This part ties a slipping clutch to its output shaft in a toy's gearbox. Measure from the face on which the clutch spring sits.

- Shaft: steel hexagon, 5 mm across flats, with a 2 mm cross pin, 8 mm long, centred 2 mm behind the face.
- Spring: 13 mm outside, 9.8 mm inside, pushing 98 to 113 N against the face.
- Clutch dog: from 11.5 to 14.8 mm in front of the face. It must slide back 1 mm freely while it passes up to 0.85 N m. Its bore has six slots 2.1 mm wide, 9.2 mm across their floors, and lands about 7.3 mm apart.
- Output gear: starts at 14.8 mm. Never touch it, because the spring alone must set the slipping torque.
- Gearbox wall: from 1.7 to 3.1 mm behind the face, with an 8.2 mm bore in which this part turns.

It runs in grease. We need 180,000 a year.

The part has to slide, turn and carry torque, so it is moulded in acetal, which runs well on plastic with little grease.

Six splines, 1.8 mm wide and 8.9 mm over their tips, fit the dog's slots. At 0.85 N m each carries about 35 N on 2.4 mm², or 15 MPa. They end 14.3 mm from the spring's face, 0.5 mm short of the gear, and thicken slightly toward the flange so that they leave the mould.

The flange is 13.4 mm across and 1.5 mm thick, enough to seat the whole spring. Behind it an 8 mm journal turns in the gearbox wall. An open slot in the journal takes the cross pin, so the spring's push goes into the shaft and not into the wall.

The bore is 4.94 mm across flats near the flange, a press fit that removes play. Further in, it widens with draft so that the core comes out and the shaft goes in easily.

The part in CadQuery (millimetres):

```python
"""Clutch hub. Its splines end short of the output gear, so that the spring alone presses the clutch."""

import math
import cadquery as cq

LEAD_IN = 0.3
SHAFT_FLATS = 5
JOURNAL_D = 8
COLLAR_Z, COLLAR_FLANGE, COLLAR_PIN_D, COLLAR_PIN_Z = 10.4, 1.5, 2, 12.4
OUTPUT_FLOAT = 0.5
CLUTCH_Z = 4.3
SPLINE_ROOT, SPLINE_TIP, SPLINE_W = 3.6, 4.45, 1.8
SPRING_D = 13
DRAFT = 0.55


def tan(degrees):
    return math.tan(math.radians(degrees))


def over_corners(flats):
    """A hexagon's diameter over its corners."""
    return 2 * flats / math.sqrt(3)


def splines(grow=0.0):
    """The dog slides on these: on the shaft's own hexagon its friction would lock the ramps."""
    half, tip = SPLINE_W / 2 + grow, SPLINE_TIP + grow
    foot = math.sqrt(SPLINE_ROOT ** 2 - (SPLINE_W / 2) ** 2) + grow * tan(30)
    points = []
    for k in range(6):
        c, s = math.cos(math.radians(60 * k)), math.sin(math.radians(60 * k))
        points += [(x * c - y * s, x * s + y * c) for x, y in ((foot, -half), (tip, -half), (tip, half), (foot, half))]
    return points


def shaft_bore(fit, mouth, end):
    """The shaft's hexagon with a lead-in at its mouth."""
    flats = SHAFT_FLATS + fit
    return (
        cq.Workplane("XY", origin=(0, 0, end))
        .polygon(6, over_corners(flats))
        .workplane(offset=mouth - LEAD_IN - end)
        .polygon(6, over_corners(flats))
        .workplane(offset=LEAD_IN)
        .polygon(6, over_corners(flats + 2 * LEAD_IN))
        .loft(ruled=True)
    )


def collar(sleeve, fit):
    """Thrust flange and journal in the case. A cross pin lies in its slot and takes the clutch spring's push into the shaft."""
    floor, slot = COLLAR_PIN_Z - COLLAR_PIN_D / 2 - COLLAR_Z, COLLAR_PIN_D / 2 + 0.05
    top, rim = floor + COLLAR_PIN_D, SPRING_D / 2 + 0.2
    journal = cq.Workplane("XY").circle(JOURNAL_D / 2).extrude(top).faces(">Z").chamfer(LEAD_IN)
    flange = cq.Workplane("XY").circle(rim).extrude(COLLAR_FLANGE)
    pin_slot = cq.Workplane("XY", origin=(0, 0, floor)).rect(2 * slot, 20).extrude(10 - floor)
    return sleeve.union(flange.union(journal)).cut(shaft_bore(fit, top, -20)).cut(pin_slot)


end = OUTPUT_FLOAT - COLLAR_Z - CLUTCH_Z - 0.1

sleeve = (
    cq.Workplane("XY", origin=(0, 0, end))
    .polyline(splines())
    .close()
    .workplane(offset=-end)
    .polyline(splines(-end * tan(DRAFT)))
    .close()
    .loft(ruled=True)
)

relief_z0, relief_z1 = end - 1, -5
relief = (
    cq.Workplane("XY", origin=(0, 0, relief_z0))
    .polygon(6, over_corners(SHAFT_FLATS - 0.02 + 2 * (relief_z1 - relief_z0) * tan(DRAFT)))
    .workplane(offset=relief_z1 - relief_z0)
    .polygon(6, over_corners(SHAFT_FLATS - 0.02))
    .loft(ruled=True)
)

result = collar(sleeve.cut(relief), -0.06)
```
